Please design a small lever that holds a microplate in the front left corner of its tray, so that every plate is read from the same place. Datum: pivot axis; x right, y rear, in mm.

It turns on a screw with a shoulder 4 across and 6 long, in a pocket that spans x −10 to 26 and y −33 to 23 and is 6 deep. The seated plate's rear right corner has a 3.18 radius about (14.4, −25.8). A spring 3 across pushes the lever forward at (18, 19) with about 4 N.

The lever also holds a 3 mm steel pin, knurled to 3.3, at (18, 14). When the tray comes out, a fixed wall pushes this pin back by 2.5, and the plate must then lift out freely. No grease near the samples; 37 °C, and wiping with 70% ethanol. We need 200 a year.

One spring has to push the plate both left and forward. The lever's face therefore stands at 45° to the plate's sides and bears on the rounded corner, 28.4 mm along from the pivot. There it pushes with 4 × 18 / 28.4 = 2.5 N. When the wall moves the pin by 2.5 mm, the face draws back 2.5 × 28.4 / 18 = 3.9 mm, which frees the plate.

I mill it from acetal, which turns on a steel screw without grease. At 5.8 mm thick it keeps 0.2 mm of play under the screw's head, and the 4.1 mm pivot hole runs freely.

The arm is 5 mm deep at its nose and 7 mm at its root, where the stress is 2.5 × 16.4 / (5.8 × 7² / 6) = 0.9 MPa. The pin's knurl bites into a 3.05 mm hole with 3.5 mm of plastic beside and behind it. The inside corner has a 3.5 mm radius, so a 6 mm cutter can form it.

The part in CadQuery (millimetres):

```python
"""Pusher. A bell crank: its slanted face bears on the plate's corner, and its pin meets the front wall."""

import cadquery as cq

NEST = (128.4, 86.2)
PLATE = (127.76, 85.48)
PLATE_R = 3.18
PIVOT = (46, 65)
TRIP = (64, 79)
PUSHER_T = 5.8
PUSHER_BACK = 84
PIVOT_BORE = 4.1
PIN_BORE = 3.05
SEATED = [(p - n) / 2 for p, n in zip(PLATE, NEST)]  # the plate, pushed to the front left

corner = cq.Vector(*[p / 2 + s - PLATE_R for p, s in zip(PLATE, SEATED)]) - cq.Vector(*PIVOT)
out, along = cq.Vector(1, 1).normalized(), cq.Vector(1, -1).normalized()
face, pin = corner.dot(out) + PLATE_R, cq.Vector(*TRIP) - cq.Vector(*PIVOT)
nose, back = [along * 31 + out * v for v in (face, face + 5)], PUSHER_BACK - PIVOT[1]
elbow = along * 12 + out * (face + 7)
plan = [(p.x, p.y) for p in (along * -6 + out * face, *nose, elbow)]
plan += [(pin.x + 5, 8), (pin.x + 5, back), (pin.x - 8, back)]

pusher = (
    cq.Workplane("XY")
    .polyline(plan)
    .close()
    .extrude(PUSHER_T)
    .edges("|Z")
    .edges(cq.selectors.NearestToPointSelector((elbow.x, elbow.y, PUSHER_T / 2)))
    .fillet(3.5)
)
pusher = (
    pusher.faces(">Z")
    .workplane(origin=(0, 0, 0))
    .hole(PIVOT_BORE)
    .pushPoints([(pin.x, pin.y)])
    .hole(PIN_BORE)
)

result = pusher
```
